- A service lid in a robot's column cover needs something to lie on and to hook behind. This part provides both.
- Datum: centre of the opening, on the cover's inside face; x across, y up, depth inward.
- Cover: flat PC-ABS, 2.5 mm thick, with an opening of 128 × 214 mm. No screw heads may show outside.
- Lid: 127.2 × 213.2 × 2.5 mm, to lie flush with the cover's outside.
- Lid hooks: four, 16 mm wide, at x = ±30, two at each end. Their stems' outer faces are at y = ±102.7 and their tips at ±104. Their 45° backs cross y = ±103 at a depth of 1.8 mm.
- A hand must pass through.
- Moving parts pass 13 mm behind the cover.
- Load: about 20 N as the lid is pried off.
- Quantity: 20 a year.

The lid needs a ledge all round and an edge for its hooks, and both can come from one flat frame glued behind the opening. I rout it from 2 mm ABS sheet, which bonds well to the PC-ABS cover and needs no mould. A 3 mm cutter gets into the inner corners, whose radius is 2 mm. It must not be laser cut: ABS melts at the edge, and its fumes contain hydrogen cyanide.

The inner opening is 120 × 206 mm. That leaves a 4 mm ledge under the cover's edge all round, and room for a hand. It also puts the end edges at y = ±103: 0.3 mm clear of the hook stems, with 1 mm of hook behind them.

The thickness sets the lid's grip. The hooks' sloping backs cross the edge at 1.8 mm, so 2 mm makes them spring by 0.2 mm and pull the lid down.

Outside, the frame is 144 × 230 mm, which gives 8 mm of glue land on every side. It stays well clear of the parts that move behind.

CAD program (OpenSCAD, mm):

```openscad
// Hatch seat. Glued behind the opening in the column's cover: the hatch lies on it, and hooks behind it

$fn = 96;

hatch_size = [128, 214];
hatch_seat_t = 2;
hatch_lap = 4;
hatch_land = 8;

width = hatch_size[0];
height = hatch_size[1];

module rounded_rectangle(size, r) {
    offset(r = r)
        square([size[0] - 2 * r, size[1] - 2 * r], center = true);
}

linear_extrude(height = hatch_seat_t)
    difference() {
        rounded_rectangle([width + 2 * hatch_land, height + 2 * hatch_land], 4);
        rounded_rectangle([width - 2 * hatch_lap, height - 2 * hatch_lap], 2);
    }
```
